The flat walls of a spray tank, 2 mm stainless 304, need threaded ports for hoses, a level switch and a drain. Every port takes a G1/2 fitting with up to 12 mm of thread. Some fittings seal with a washer 26 mm across on the port's outer face, others with a wider flange. The hole in the wall is cut to suit the port. The liquid is disinfectant at less than 0.1 bar, and the plug and hoses are tightened by hand or with a spanner. One design serves all six ports of a tank; 300 are needed a year.

A 2 mm wall holds no useful G1/2 thread, so the port brings its own depth. The body stands 14 mm out from the wall and its spigot fills the wall's thickness, which gives 16 mm in all for 12 mm of fitting thread.

The spigot is 27 mm across. It centres the port in its hole while it is welded, and leaves 3 mm of metal round the thread. The body is 32 mm across, so its shoulder rests on the wall. After a 1 mm chamfer the outer face is still 30 mm wide, enough for the 26 mm sealing washer.

Stainless 304 matches the tank for TIG welding. The piece is drilled and tapped in bright bar, the spigot is grooved, and it is parted off.

CAD program (CadQuery, mm):

```python
"""Socket. A weld socket with a G1/2 thread."""

import cadquery as cq

G12 = 20.955
LEAD_IN = 1  # chamfer round the outer face
TANK_T = 2
SOCKET_D, SOCKET_L, SOCKET_SPIGOT = 32, 14, 27


result = (
    cq.Workplane("XY")
    .circle(SOCKET_D / 2)
    .extrude(SOCKET_L)
    .faces(">Z")
    .edges()
    .chamfer(LEAD_IN)
    .union(cq.Workplane("XY").circle(SOCKET_SPIGOT / 2).extrude(-TANK_T))
    .cut(cq.Workplane("XY", origin=(0, 0, -TANK_T)).circle(G12 / 2).extrude(TANK_T + SOCKET_L))
)
```
